Six M12 nuts, each pulling 6.25 kN through a 25.4 mm washer 3 mm thick, have to press evenly on six loose clamping pieces that hold a porcelain bushing to a transformer. Taking the bushing's axis and the mounting plate's top as datum, the studs stand at radius 90 and end at height 60, the nuts are 10.8 mm thick, and each clamping piece has a flat top at 41 and a round back of radius 16.7 about its stud, which pushes outward with an estimated 5.5 kN. The part must first pass over the porcelain's 160 mm flange in one piece; it works outdoors round a 1000 A conductor, inside a 250 mm circle, and 3,000 are made a year.

Passing the flange sets the bore at 161 mm, about 0.6 mm clear a side. The ring therefore cannot press on the flange itself, only on the clamping pieces.

Aluminium A380 is non-magnetic, so the conductor's field does not heat it as it would mild steel, and it die-casts to an even-walled shell. The ring is 16 mm high and open below, with a 4 mm top and a 6 mm skirt. Six lobes of radius 23 follow the studs. Inside each, the skirt forms a pocket that holds the back of a clamping piece with 0.2 mm of play and takes its outward push.

The top lies at height 45, so washer and nut end at 58.8, just inside the stud's 60. The stud holes are cored at 14 mm. Outer walls have 3° of draft, the bore and holes 2°.

CAD program (build123d, mm):

```python
"""Fixing ring. Its open underside is at z = 0, which lies 29 above the mounting plate's top."""

from build123d import *

DRAFT, CORE_DRAFT = 3, 2  # of forgings and castings
STUDS = 6
STUD_R = 90
RING_H = 16
RING_R = 103
RING_BORE_R = 80.5
LOBE_R = 23
RING_WALL, RING_SKIRT = 4, 6
STUD_HOLE = 14


def ring_plan(inset):
    with BuildSketch() as plan:
        Circle(RING_R - inset)
        with PolarLocations(STUD_R, STUDS):
            Circle(LOBE_R - inset)
        fillet([v for v in plan.vertices() if Vector(v).length < RING_R + 1], 6 + inset)
    return plan.sketch


with BuildPart() as ring:
    for skirt, wall, edge, mode in ((0, 0, 3, Mode.ADD), (RING_SKIRT, RING_WALL, 1, Mode.SUBTRACT)):
        shell = extrude(ring_plan(skirt), RING_H - wall, taper=DRAFT, mode=Mode.PRIVATE)
        add(shell.fillet(edge, shell.edges().group_by(Axis.Z)[-1]), mode=mode)
    with BuildSketch(Plane.XY.offset(RING_H)):
        Circle(RING_BORE_R)
        with PolarLocations(STUD_R, STUDS):
            Circle(STUD_HOLE / 2)
    extrude(amount=-RING_WALL, taper=-CORE_DRAFT, mode=Mode.SUBTRACT)

result = ring.part
```
